Each of an aircraft's four control surfaces is turned by a pushrod, and this lever passes the rod's force into the surface. The datum is the surface's hinge wire, 2 mm thick, which runs through the lever.

The rod's clevis has a 1.55 mm pin, 15 mm from the wire and square to the surface. Its fork is 1.7 mm wide. The rod pushes and pulls along the surface's chord with up to 60 N.

The thinnest surface is a hollow nylon shell with a round nose of 6 mm radius about the wire. It tapers to a 1 mm edge 57 mm behind. Where the lever goes in, each surface is solid for 4 mm along the wire, with a slot 1.7 mm wide, open on the rod's side, from 3.3 mm ahead of the wire to 16.5 mm behind it. The lever mustn't stand out on its far side. It works in the open, in rain, from -20 to 45 °C. We need 240 a year, all alike.

The clevis fork sets the thickness at 1.5 mm. At that thickness nylon would flex, so I cut the lever by laser from aluminium 5052-H32 and anodise it. The holes for wire and pin are drilled, to 2.05 and 1.6 mm, because play here becomes play in the steering.

The arm grows from about 5 mm wide at its tip to 10 mm near the surface. There 60 N × 11 mm bends it to 28 MPa, far below the metal's yield.

The root matters more, since it has to pass 0.9 N m into a thin shell. It runs 16 mm back from the wire, to be bonded in a slot, and so spreads the moment along the chord. It tapers to 4 mm high and reaches at most 3 mm beyond the wire, which keeps it inside the thinnest surface. A waxed length of the same wire through it fixes its place while the glue sets, and is then drawn out, so that no glue seizes the hinge.

The part in build123d (millimetres):

```python
"""Horn. Flat: x forward, y out from the hinge wire, which passes through it."""

from build123d import *

WIRE_EYE = 2.05
ARM = 15
HORN_T = 1.5
CLEVIS_HOLE = 1.6

with BuildPart() as horn:
    with BuildSketch():
        Polygon((3, -3), (2.3, ARM + 2.3), (-2.6, ARM + 2.3), (-7, 4), (-16, 2), (-16, -2), align=None)
        fillet(vertices().group_by(Axis.Y)[-1], 2)
        Circle(WIRE_EYE / 2, mode=Mode.SUBTRACT)
        with Locations((0, ARM)):
            Circle(CLEVIS_HOLE / 2, mode=Mode.SUBTRACT)
    extrude(amount=HORN_T)

result = horn.part
```
